- Closes the front of a shower valve's cross handle and hides the handle screw.
- Datum: the hub's front face, Ø21.
- The hub has a Ø16 recess, 6 mm deep, with a small lead-in. A groove, Ø17, runs round it from 3.6 to 5.6 mm below the face.
- The screw's head, Ø8.5, comes up to 3.5 mm below the face.
- It is pushed in by hand without tools and must sit without rattle. A plumber has to get it out with a thin blade and use it again.
- Warm water, soap and limescale remover; touched with every use.
- One to each handle, 12,000 a year.

Snapping in and out again asks for a springy plastic that shrugs off hot water. The cap is injection moulded in white acetal.

The face is 21 mm across like the hub and stands 2.6 mm proud, with a rounded edge. Behind it a skirt is slotted into six tabs, 0.85 mm thick and 5.4 mm long, which clear the recess's floor and the screw's head.

Each barb stands 0.35 mm beyond the recess. Bending a tab by that much strains it by about 1.5 × 0.85 × 0.35/3.8² = 3.1 %, which acetal bears for the moment of fitting.

The barb's back slopes at 45°. Against the groove's edge it draws the cap down and takes up play, yet lets go when prised. A back that only just touched the edge, with the tab unbent, wouldn't draw, and a small error in size would leave the cap loose. So the barbs sit 0.15 mm nearer the face than that, and each tab stays bent by 0.15 mm. The pull eases as the acetal creeps, but the back stays against the edge. Slides in the mould form these backs. A notch in the underside, 4 mm wide and 0.8 mm high, lets the blade in.

The model, in FreeCAD:

```python
"""Cap."""

import math

import FreeCAD as App
import Part
from FreeCAD import Vector

LEAD = 0.5
CAP_D = 21
RECESS_D = 16
SNAP_LIP = 3.6
CAP_H, CAP_FACE_D = 2.6, 17
CAP_T, TAB_T, TAB_L, TABS, TAB_GAP, TAB_BARB, TAB_PLAY = 2.1, 0.85, 5.4, 6, 3.5, 0.35, 0.05
TAB_DRAW = 0.15  # each tab stays bent by this much, which draws the cap down
NOTCH_W, NOTCH_H, NOTCH_L = 4, 0.8, 1.8  # for a blade, on the underside


def section(*corners):
    """A half section through corners (r, z), or (r, z, radius) where it is rounded."""
    points = [Vector(corner[0], 0, corner[1]) for corner in corners]
    edges = []
    start = points[0]
    for i in range(1, len(corners)):
        point = points[i]
        if len(corners[i]) == 3:
            radius = corners[i][2]
            back = (points[i - 1] - point).normalize()
            ahead = (points[i + 1] - point).normalize()
            half = back.getAngle(ahead) / 2
            trim = radius / math.tan(half)
            middle = point + (back + ahead).normalize() * (radius / math.sin(half) - radius)
            arc_start, arc_end = point + back * trim, point + ahead * trim
            edges.append(Part.LineSegment(start, arc_start).toShape())
            edges.append(Part.Arc(arc_start, middle, arc_end).toShape())
            start = arc_end
        else:
            edges.append(Part.LineSegment(start, point).toShape())
            start = point
    edges.append(Part.LineSegment(start, points[0]).toShape())
    return Part.Face(Part.Wire(edges))


r, tab, barb = CAP_D / 2, RECESS_D / 2 - TAB_PLAY, RECESS_D / 2 + TAB_BARB
inner, hollow, crest = tab - TAB_T, CAP_H - CAP_T, TAB_DRAW - SNAP_LIP - TAB_BARB

profile = section(  # the barb's 45 degree back presses on the groove's edge, takes up play and lets go when the cap is prised
    (0, CAP_H), (CAP_FACE_D / 2 + 0.7, CAP_H, 1.5), (r - 0.1, 1, 1), (r, 0), (tab, 0, 0.25), (tab, TAB_DRAW + TAB_PLAY - SNAP_LIP),
    (barb, crest), (barb, crest - 0.25), (tab - 0.1, -TAB_L), (inner + 0.05, -TAB_L), (inner - 0.05, hollow, LEAD), (0, hollow))
cap = profile.revolve(Vector(0, 0, 0), Vector(0, 0, 1), 360)

# slots that part the skirt into tabs
top = TAB_GAP / 2
bottom = top + TAB_L * math.tan(math.radians(3))
x = tab - 3 / 2
slot = Part.Face(Part.makePolygon([
    Vector(x, -top, 0), Vector(x, top, 0), Vector(x, bottom, -TAB_L), Vector(x, -bottom, -TAB_L), Vector(x, -top, 0),
])).extrude(Vector(3, 0, 0))
for i in range(TABS):
    cap = cap.cut(slot.rotated(Vector(0, 0, 0), Vector(0, 0, 1), i * 360 / TABS))

notch = Part.makeBox(2 * NOTCH_L, NOTCH_W, NOTCH_H, Vector(r - NOTCH_L, -NOTCH_W / 2, 0))
result = cap.cut(notch).removeSplitter()
Part.show(result)
```
